- Holds the two side plates of a drone's fuselage at their spacing near the tail, where nothing else joins them.
- The plates' inner faces are 81.6 apart. Each has a 2.9 mm hole on the rod's axis for an M2.5 screw that reaches 4.8 mm past the inner face.
- The rod crosses the electronics bay through a notch in each wall of the shell, 6 wide, with its bottom 3 below the axis.
- A deck lies 5.6 above the axis, and the corners of a hexagonal post can come within 3.3 behind it.
- Load: a hand squeezing or pulling the plates, taken as 100 N.
- Dry, dusty air; 400 a year.

With both ends and the length given, only the section is open. A plain round bar, 5 across, drops into the 6 mm notches with 0.5 to spare on each side and clears the post by at least 0.8.

It leaves 1.25 of wall round an M2.5 thread. At that weakest place 100 N acts on 14.7 mm², or 7 MPa. As a strut 81.6 long it would buckle only at about 3 kN, so more diameter would buy nothing.

It is turned from 6061 and anodised. The two squared ends set the plates' spacing, so the length between them is the size that matters. Each thread is 5.8 deep, with the tapping hole going 0.9 further, so the screws clamp the plates before they reach the bottom.

CAD program (CadQuery, mm):

```python
"""Tie rod."""

import cadquery as cq

SIDE_X = 40.8
TIE_D = 5
SIDE_THREAD = 5.8
THREAD_PITCH = {2: 0.4, 2.5: 0.45, 3: 0.5}


def tap(body, face, d, depth):
    """Blind threads, over a tapping hole that is two pitches deeper."""
    pitch = THREAD_PITCH[d]
    return (
        body.faces(face).workplane(origin=(0, 0, 0)).hole(d, depth)
        .faces(face).workplane(origin=(0, 0, 0)).hole(d - pitch, depth + 2 * pitch)
    )


rod = cq.Workplane("XY").circle(TIE_D / 2).extrude(SIDE_X, both=True)
rod = tap(rod, ">Z", 2.5, SIDE_THREAD)
rod = tap(rod, "<Z", 2.5, SIDE_THREAD)

result = rod
```
